Screws with 5.6 mm heads are blown through a hose of 8 mm outside and 6 mm inside. At each end of the hose we need a connector; the same piece should serve both, 400 a year.

Datum: the face of the receiving block, on the hose axis.
- Both blocks have a hole 8.05 mm wide and at least 7.2 mm deep. Beyond it the screw's way is 6.2 mm wide at the sending end and 6.1 mm at the receiving end.
- The hose is held by a press-in cartridge, 12.54 mm in diameter and 9 mm long.
- At the receiving end a bracket leans past on one side. It is 5.5 mm from the axis at the datum and 8.4 mm at 5 mm out.

No edge may catch a screw. The hose tugs with about 20 N as the machine moves, and it must stay removable by hand.

The screw decides the bore. At 6.1 mm it lies between hose and blocks, so bores that follow each other differ by 0.05 mm a side at most, in either direction of flight, while the head has 0.5 mm of room. At the sending end, though, both steps narrow, and square rims would face the screw: 0.05 mm each, and with the play of spigot and hose up to 0.08 and 0.1 mm. They could catch a head that slides along the wall. So the bore has a 0.3 mm chamfer at the spigot's end, which leaves 0.35 mm of the end face. The hose's designer is asked for a 0.3 mm bevel on its inner edge too, made whenever a hose is cut; without it the hose's rim can still catch a head. At the receiving end the screw leaves through the chamfer, and the drill's cone at the bottom of the block's hole guides it on.

Outside, the piece widens in two stages. An 8 mm spigot, 7 mm long, is bonded into the block; 20 N over its 176 mm² is next to nothing. A 10.5 mm neck then passes the leaning bracket. The 15 mm socket starts only at 5 mm, where it clears the bracket by 0.9 mm; at the block's face it would run into it.

The socket has a 12.5 mm seat, 9 mm deep, into which the cartridge is pressed. Below that an 8.1 mm bore guides the hose to its seat at 3 mm.

Everything is round on one axis, so it is turned from bar. Stainless 303 machines well and stays smooth where screws pass.

The part in CadQuery (millimetres):

```python
"""Hose spigot."""

from math import radians, tan
import cadquery as cq

DRILL_POINT = 118
SCREW_BORE = 6.2
SPIGOT_D, SPIGOT_L, SPIGOT_NECK, SOCKET_D, SOCKET_L = 8, 7, (10.5, 5), 15, 17
HOSE_D = 8
HOSE_SEAT = 3
COLLET_D = 12.5
COLLET_L = 9


def drill(d, depth):
    """A drill with its point, sunk to that depth from the mouth of the socket."""
    tip = d / 2 / tan(radians(DRILL_POINT / 2))
    return (
        cq.Workplane("XZ", origin=(0, 0, SOCKET_L))
        .polyline([(0, 0), (d / 2, 0), (d / 2, -depth), (0, -depth - tip)])
        .close()
        .revolve(360, (0, 0, 0), (0, 1, 0))
    )


neck_d, neck_l = SPIGOT_NECK
spigot = (
    cq.Workplane("XY", origin=(0, 0, -SPIGOT_L))
    .circle(SPIGOT_D / 2)
    .extrude(SPIGOT_L)
    .faces("<Z")
    .edges()
    .chamfer(0.3)
    .faces(">Z")
    .workplane()
    .circle(neck_d / 2)
    .extrude(neck_l)
    .faces(">Z")
    .workplane()
    .circle(SOCKET_D / 2)
    .extrude(SOCKET_L - neck_l)
    .faces(">Z")
    .workplane()
    .hole(SCREW_BORE - 0.1)
)
spigot = spigot.faces("<Z").edges(cq.selectors.RadiusNthSelector(0)).chamfer(0.3)  # chamfer, so that no rim faces the screw
spigot = spigot.cut(drill(HOSE_D + 0.1, SOCKET_L - HOSE_SEAT))  # takes the 8 x 6 feed hose
spigot = spigot.cut(drill(COLLET_D, COLLET_L))  # seat of the push-in cartridge

result = spigot
```
